This is the removable side of a robot's shoulder, 1,500 a year. It holds the outer bearing of the upper arm and houses the wiring.

Origin: base axis at the foot; x forward, z up, all in mm. The turret's joint face is y = −53, with M6 threads at x ±87, z 232.5 and 247.5, and at x ±58, z 268. A 5 mm diamond pin stands at (−70, 238), with its narrow side toward the shoulder axis, so it leaves play along that line. The turret's ledge is at z = 224. Above the turret's saddle, all from the joint face out to y = −66 is the arm's room. The saddle's line has its corners at x, z (−140, 273.5), (22, 302), (71, 276) and (140, 207), the middle two rounded to 100 and 80.

The shoulder axis is at x 30, z 395. Its 6810 bearing (65 outside, 7 wide) starts at y = −67, with a 1.5 wave washer behind. The arm turns at y = −65, and its seal wipes your face at y = −66 on about 160 diameter. To set the joint's zero, a 4 mm gauge pin goes through your side into the arm at (70, 435).

Outside, a cover sits at y = −89 on M4 screws at (56, 459), (75, 317), (±45, 232) and (−47, 376). A cable tray sits at y = −81 on M3 screws at (34.4, 439.5), (43.9, 291.1) and (−25.3, 311). Wiring rises from the turret's middle.

Bearing load: 4 kN.

The cheek is a stiff shell with many bosses, and narrows toward its open side. I cast it in A356 in a gravity die with a sand core, have it heat treated to T6, and mill the faces that matter.

The outer walls are 8 mm. A 6 mm web, from y = −66 to −72, carries the bearing in a 79 mm boss. The 65 mm bore is 9.5 mm deep: 1 mm of gap, 7 of bearing and 1.5 of washer. A 58 mm hole beyond it lets the wiring through and leaves a shoulder for the washer.

The bearing centres the cheek on the arm. The 5 mm pin hole only stops it turning, and the six M6 holes have clearance, so bolting it on doesn't strain the joint.

A 180 mm track is milled for the seal, as cast skin would wear its lip. A 74 mm wide window in the foot, between the bolts, lets the wiring in. Bosses tied to the walls carry the cover, and three round ones the tray. I add an M4 boss for an earth lug.

The part in build123d (millimetres):

```python
"""Turret cheek."""

import math
from collections import namedtuple
from functools import cache
from build123d import *

SHOULDER_X = 30
SHOULDER_Z = 395
UPPER_ARM = 445
X, Y, Z = Vector(1, 0, 0), Vector(0, 1, 0), Vector(0, 0, 1)
TURRET_ROWS = [(180, -111, 111, 58.5, 53.5, 95, 14.5, 0), (226, -111, 111, 58.5, 53.5, 95, 14.5, 0), (262, -107, 105, 62, 46, 97, 14, 0),
               (292, -99, 100, 66, 38, 100, 13, 4), (326, -86, 102, 68, 31, 103, 12, 9), (360, -72, 112, 69, 25, 106, 11, 13),
               (395, -61, 121, 70, 23, 107, 10, 14)]
CREASE, FULLNESS = 0.12, 0.875  # the blend at a crease as a share of its flanks; the weight that makes a flank an arc
STOCK, END_STOCK, END_DRAFT = 1.5, 2.5, 0.75  # on cast faces that are machined; on those that stand along the pull of the die
SEAM = 0.4  # between the ends of covers and castings
FAR = 600
GAUGE = 4
GAUGE_AT = (40, 40)
TURRET_WALL = 8
LEDGE_Z = 224
CHEEK_Y, CHEEK_JOINT_Y, SHOULDER_COVER_Y = 66, -53, 89
SADDLE = [(-140, 273.5, 0), (22, 302, 100), (71, 276, 80), (140, 207, 0)]  # x, z, corner radius
CHEEK_BOLTS = [(x, z) for x in (-87, 87) for z in (232.5, 247.5)]
CHEEK_INNER_BOLTS, CHEEK_DOWELS = [(-58, 268), (58, 268)], [(-70, 238)]
SHOULDER_SCREWS = [(56, 459, 68), (75, 317, -15), (45, 232, -90), (-45, 232, -90), (-47, 376, 165)]  # x, z, direction to the nearest wall
TRACK_D = {2: 180, 3: 166}
PRONG_Y = 53.5
FORK_COVER_Y = 44
SUPPORT = (50, 65, 7)
WAVE_WASHER = 1.5
LOOP_HAND = {2: 1, 3: -1, 5: 1}
TRAY_AT = {2: Plane((SHOULDER_X, -CHEEK_Y - 15, SHOULDER_Z), X.rotate(Axis.Y, 16), -Y), 3: Plane((0, -PRONG_Y - 15, UPPER_ARM), X.rotate(Axis.Y, 5), -Y),
           5: Plane((0, -FORK_COVER_Y, 0), X, -Y)}
TRAY_SCREWS = [(-8, 44), (42, -96), (-30, -96)]
CLEARANCE = {2.5: 2.9, 3: 3.4, 4: 4.5, 5: 5.5, 6: 6.6, 8: 9}
COUNTERBORE = {2.5: 5, 3: 6, 4: 8, 5: 10, 6: 11, 8: 14}
PITCH = {2.5: 0.45, 3: 0.5, 4: 0.7, 5: 0.8, 6: 1, 8: 1.25, 10: 1.5, 14: 1, 16: 1, 52: 0.75}


def slab(x=(-FAR, FAR), y=(-FAR, FAR), z=(-FAR, FAR)):
    (x0, x1), (y0, y1), (z0, z1) = sorted(x), sorted(y), sorted(z)
    return Solid.make_box(x1 - x0, y1 - y0, z1 - z0, Plane((x0, y0, z0)))


def rod(d, at, axis, start, end, draft=0):
    """A round bar along axis, from start to end past the point at; with draft it narrows toward its end."""
    plane = Plane(Vector(at) + axis * start, z_dir=axis * math.copysign(1, end - start))
    length = abs(end - start)
    if draft:
        return Solid.make_cone(d / 2, d / 2 - length * math.tan(math.radians(draft)), length, plane)
    return Solid.make_cylinder(d / 2, length, plane)


def at_x(x, spots):
    return [Vector(x, s[0], s[1]) for s in spots]


def at_y(y, spots):
    return [Vector(s[0], y, s[1]) for s in spots]


def at_z(z, spots):
    return [Vector(s[0], s[1], z) for s in spots]


def on(plane, z, spots=((0, 0),)):
    return [plane.from_local_coords((s[0], s[1], z)) for s in spots]


def oblong(u0, u1, v0, v1, r=0):
    return [(u0, v0, r), (u1, v0, r), (u1, v1, r), (u0, v1, r)]


def shifted(centre, spots):
    return [(centre[0] + u, centre[1] + v) for u, v in spots]


def grown(corners, by):
    """An anticlockwise outline moved outward."""
    out = []
    for a, b, c in zip(corners[-1:] + corners, corners, corners[1:] + corners):
        u, v = Vector(b[0] - a[0], b[1] - a[1]).normalized(), Vector(c[0] - b[0], c[1] - b[1]).normalized()
        shift = (u + v).cross(Z) * (by / (1 + u.dot(v)))
        out.append((b[0] + shift.X, b[1] + shift.Y, b[2] and max(b[2] + by * math.copysign(1, u.cross(v).Z), 0.5)))
    return out


def outline(place, level, corners):
    """A closed wire through (u, v, corner radius), laid at that level by at_x, at_y or at_z."""
    points, bends = place(level, corners), []
    for a, b, c, corner in zip(points[-1:] + points, points, points[1:] + points, corners):
        u, v, r = (a - b).normalized(), (c - b).normalized(), corner[2]
        half = math.acos(u.dot(v)) / 2
        bends.append((b + u * (r / math.tan(half)), b + (u + v).normalized() * (r / math.sin(half) - r), b + v * (r / math.tan(half))))
    edges = []
    for bend, following, corner in zip(bends, bends[1:] + bends, corners):
        if corner[2]:
            edges.append(Edge.make_three_point_arc(*bend))
        if (following[0] - bend[2]).length > 1e-6:
            edges.append(Edge.make_line(bend[2], following[0]))
    return Wire(edges)


def prism(place, corners, start, end, draft=0):
    """An outline drawn from one level to another; with draft it narrows toward its end."""
    if draft:
        shrink = abs(end - start) * math.tan(math.radians(draft))
        return Solid.make_loft([outline(place, start, corners), outline(place, end, grown(corners, -shrink))], ruled=True)
    return Solid.extrude(Face(outline(place, start, corners)), place(end - start, [(0, 0)])[0])


def lugs(spots, d, start, end, draft=0, reach=24):
    """Screw bosses along y, each tied to the wall that lies in its direction."""
    boss = prism(at_y, [(-d / 2, -d / 2, d / 2 - 0.5), (reach, -d / 2, 0), (reach, d / 2, 0), (-d / 2, d / 2, d / 2 - 0.5)], start, end, draft)
    return [Pos(x, 0, z) * Rot(0, -angle, 0) * boss for x, z, angle in spots]


def gap_over(floor, start, end, by=0, draft=0, blend=0):
    """The room between the cheeks of a fork, from its floor up. With draft the floor rises toward the end, and has its size at y = 0; blend rounds it into the cheek there."""
    corners = grown([*floor, (floor[-1][0], FAR, 0), (floor[0][0], FAR, 0)], by + (start < 0 < end) * -start * math.tan(math.radians(draft)))
    gap = prism(at_y, corners, start, end, draft)
    return gap.fillet(blend, gap.faces().sort_by(Axis.Y)[-1].edges().sort_by(Axis.Z)[:-3]) if blend else gap


def past(level, way, parting=0):
    """What lies beyond the stock on an end face. The dies open along y, so the stock is thickest at their parting."""
    sign, drop = way.dot(X + Z), 200 * math.tan(math.radians(END_DRAFT))
    ridge = [(parting - 200, END_STOCK - drop), (parting, END_STOCK), (parting + 200, END_STOCK - drop), (parting + 200, FAR), (parting - 200, FAR)]
    if way.X:
        return prism(at_z, [(level + sign * h, y, 0) for y, h in ridge], -FAR, FAR)
    return prism(at_x, [(y, level + sign * h, 0) for y, h in ridge], -FAR / 2, FAR / 2)


def turned(profile):
    """The half section (radius, z) of a round piece."""
    return Face(Wire.make_polygon([(r, 0, z) for r, z in profile]))


def eased(rows, step):
    """Rows at even steps, on curves that pass through the given ones and don't overshoot them."""
    rates = [[(v - u) / (b[0] - a[0]) for u, v in zip(a, b)] for a, b in zip(rows, rows[1:])]
    ends = [[1, *[math.tan(math.radians(row[7]))] * 2, 0, 0, 0, 0, 0] for row in (rows[0], rows[-1])]
    slopes = [ends[0], *([2 * p * q / (p + q) if p * q > 0 else 0 for p, q in zip(a, b)] for a, b in zip(rates, rates[1:])), ends[1]]
    count = round((rows[-1][0] - rows[0][0]) / step)
    for i in range(count + 1):
        z = rows[0][0] + (rows[-1][0] - rows[0][0]) * i / count
        k = max(n for n in range(len(rates)) if rows[n][0] <= z)
        h = rows[k + 1][0] - rows[k][0]
        t = (z - rows[k][0]) / h
        yield [(1 + 2 * t) * (1 - t) ** 2 * a + t * (1 - t) ** 2 * h * p + t * t * (3 - 2 * t) * b + t * t * (t - 1) * h * q
               for a, b, p, q in zip(rows[k], rows[k + 1], slopes[k], slopes[k + 1])]


def skin(rows, wall=0, round_start=False, round_end=False, step=16):
    """A limb lofted through its rows, or with wall the room in it. A section has four crowned flanks and four blended creases; a round end is its last section revolved."""
    planes, wires = [], []
    for z, x0, x1, full, inset, crease, crown, lean in eased(rows, step):
        w, apex = (x1 - x0) / 2, crease + crown * (1 + 1 / FULLNESS)
        half = [(w, full, 0), (w - inset, crease, 0), (0, apex, 0), (inset - w, crease, 0), (-w, full, 0)]
        poles = [(w - wall, 0), *(p[:2] for p in grown(half + [(-x, -y, 0) for x, y, _ in half], -wall)[:5]), (wall - w, 0)]
        knots = [0, 0, 0, 1, 1 + CREASE, 2 + CREASE, 2 + 2 * CREASE, *[3 + 2 * CREASE] * 3]
        planes.append(Plane(Pos((x0 + x1) / 2, 0, z) * Rot(0, lean, 0)))
        wires.append(Wire([Edge.make_bspline(on(planes[-1], 0, [(s * x, s * y) for x, y in poles]), knots, 2, [1, FULLNESS] * 3 + [1]) for s in (1, -1)]))
    limb = Solid.make_loft(wires)
    for wanted, k, way in ((round_start, 0, Y), (round_end, -1, -Y)):
        if wanted:
            front = Face(wires[k]).split(Plane(planes[k].origin, z_dir=planes[k].x_dir))
            limb = limb.fuse(Solid.revolve(front, 180, Axis(planes[k].origin, way)))
    return limb


@cache
def turret_skin(wall=0):
    return skin(TURRET_ROWS, wall, round_end=True)


def less(shape, *tools):
    """The largest solid that is left when the tools are taken away one by one."""
    for tool in tools:
        shape = max(shape.cut(tool).solids(), key=lambda s: s.bounding_box(optimal=False).diagonal)
    return shape


def plus(shape, *others):
    for other in others:
        shape = shape.fuse(other).solid()
    return shape


def within(shape, bounds):
    return shape.intersect(bounds).solids()[0]


Cut = namedtuple("Cut", "kind axis spots size depth through", defaults=(False,))


def faced(axis, level, corners=oblong(-FAR, FAR, -FAR, FAR), height=END_STOCK + 1):
    """A flat at that level, within an outline."""
    place = at_x if axis.X else at_y if axis.Y else at_z
    return Cut("face", axis, place(level, corners), outline(place, level, corners), height)


def seat(axis, floors, d, height):
    """Round flats and counterbores, from their floors up."""
    return Cut("seat", axis, floors, d, height)


def bored(axis, mouths, d, depth, through=False):
    """H7 bores; a blind one has a lead-in."""
    return Cut("bore", axis, mouths, d, depth, through)


def drilled(axis, mouths, d, depth, through=True):
    return Cut("drill", axis, mouths, d, depth, through)


def reamed(axis, mouths, d, depth, through=False):
    return Cut("ream", axis, mouths, d, depth, through)


def tapped(axis, mouths, d, depth, through=False):
    return Cut("tap", axis, mouths, d, depth, through)


LEAD_IN, TAP_RUN_OUT, REAM_RUN_OUT, SINK = 0.5, 2, 1, 2.3  # mm, pitches, mm, diameters


def machine(cuts):
    """Takes the features out of the part that is being built."""
    for kind, axis, spots, d, depth, through in cuts:
        if kind == "face":
            add(Solid.extrude(d if isinstance(d, Face) else Face(d), axis * depth), mode=Mode.SUBTRACT)
            continue
        r, top = d / 2, 0.6
        if kind == "seat":
            wall = [(r, depth), (r, 0)]
        elif kind == "bore" and not through:
            wall = [(r + LEAD_IN, top), (r + LEAD_IN, 0), (r, -LEAD_IN), (r, -depth)]
        elif kind == "sink":
            wall = [(SINK * r, top), (SINK * r, 0), (CLEARANCE[d] / 2, CLEARANCE[d] / 2 - SINK * r), (CLEARANCE[d] / 2, -depth)]
        elif through or kind == "drill":
            wall = [(r, top), (r, -depth)]
        else:
            core, deeper = (r - PITCH[d] / 2, TAP_RUN_OUT * PITCH[d]) if kind == "tap" else (r - 0.1, REAM_RUN_OUT)
            wall = [(r, top), (r, -depth), (core, -depth), (core, -depth - deeper)]
        tool = Solid.revolve(turned([(0, wall[0][1]), *wall, (0, wall[-1][1])]), 360, Axis.Z)
        add([Plane(spot, z_dir=axis).location * tool for spot in spots], mode=Mode.SUBTRACT)


def on_tray(j, z, spots):
    return on(TRAY_AT[j], z, [(LOOP_HAND[j] * x, y) for x, y, *_ in spots])


def tray_bosses(j):
    return [rod(11, p, -Y, -11, STOCK, 3) for p in on_tray(j, 0, TRAY_SCREWS)]


def tray_seat(j):
    return [seat(-Y, on_tray(j, 0, TRAY_SCREWS), 16, STOCK + 1), tapped(-Y, on_tray(j, 0, TRAY_SCREWS), 3, 7)]


def track_stock(j, centre, way):
    return rod(TRACK_D[j] - 2, centre, way, -1, STOCK, 20)


def seal_track(j, centre, way):
    return seat(way, [centre], TRACK_D[j], STOCK + 1)


SHOULDER = Vector(SHOULDER_X, 0, SHOULDER_Z)
CHEEK_EARTH = (-51, 306)


def cheek_gap():
    return less(gap_over(SADDLE, 0, -CHEEK_Y, by=2.6, draft=2), track_stock(2, SHOULDER - Y * CHEEK_Y, Y))


@cache
def turret_cheek_outside():
    return less(within(turret_skin(), slab(y=(-SHOULDER_COVER_Y - STOCK, CHEEK_JOINT_Y + STOCK))), past(LEDGE_Z + SEAM, -Z, CHEEK_JOINT_Y + 2), cheek_gap())


@cache
def turret_cheek_core():
    wall, axis = -CHEEK_Y - 6, (SHOULDER_X, -CHEEK_Y, SHOULDER_Z)
    room = less(within(turret_skin(TURRET_WALL), slab(y=(-FAR, wall), z=(LEDGE_Z + 5, FAR))), rod(SUPPORT[1] + 14, axis, -Y, 0, 12, 3),
                *lugs(SHOULDER_SCREWS, 10, wall + 2, -SHOULDER_COVER_Y - STOCK, reach=15), rod(15, at_y(wall, [CHEEK_EARTH])[0], -Y, -2, 1 + STOCK, 3), *tray_bosses(2))
    return plus(room, prism(at_y, oblong(-37, 37, LEDGE_Z - 20, 289, 14), -100, -40), rod(58, axis, -Y, 16, -18, 1))


TURRET_CHEEK_CUTS = [faced(Y, CHEEK_JOINT_Y), faced(-Z, LEDGE_Z + SEAM), reamed(Y, at_y(CHEEK_JOINT_Y, CHEEK_DOWELS), 5, 7),
                     seal_track(2, SHOULDER - Y * CHEEK_Y, Y), bored(Y, [SHOULDER - Y * CHEEK_Y], SUPPORT[1], 1 + SUPPORT[2] + WAVE_WASHER),
                     reamed(Y, at_y(-CHEEK_Y, shifted((SHOULDER_X, SHOULDER_Z), [GAUGE_AT])), GAUGE, 6.5, True),
                     faced(-Y, -SHOULDER_COVER_Y), tapped(-Y, at_y(-SHOULDER_COVER_Y, SHOULDER_SCREWS), 4, 9),
                     seat(-Y, at_y(CHEEK_JOINT_Y - 5, CHEEK_BOLTS), COUNTERBORE[6], 22), drilled(Y, at_y(CHEEK_JOINT_Y, CHEEK_BOLTS), CLEARANCE[6], 5.5),
                     seat(-Y, at_y(CHEEK_JOINT_Y - 14, CHEEK_INNER_BOLTS), COUNTERBORE[6], 24), drilled(Y, at_y(CHEEK_JOINT_Y, CHEEK_INNER_BOLTS), CLEARANCE[6], 14.5),
                     seat(-Y, at_y(-CHEEK_Y - 7, [CHEEK_EARTH]), 16, STOCK + 1), tapped(-Y, at_y(-CHEEK_Y - 7, [CHEEK_EARTH]), 4, 7.5, True), *tray_seat(2)]

with BuildPart() as part:
    add(turret_cheek_outside())
    add(turret_cheek_core(), mode=Mode.SUBTRACT)
    machine(TURRET_CHEEK_CUTS)

result = part.part
```
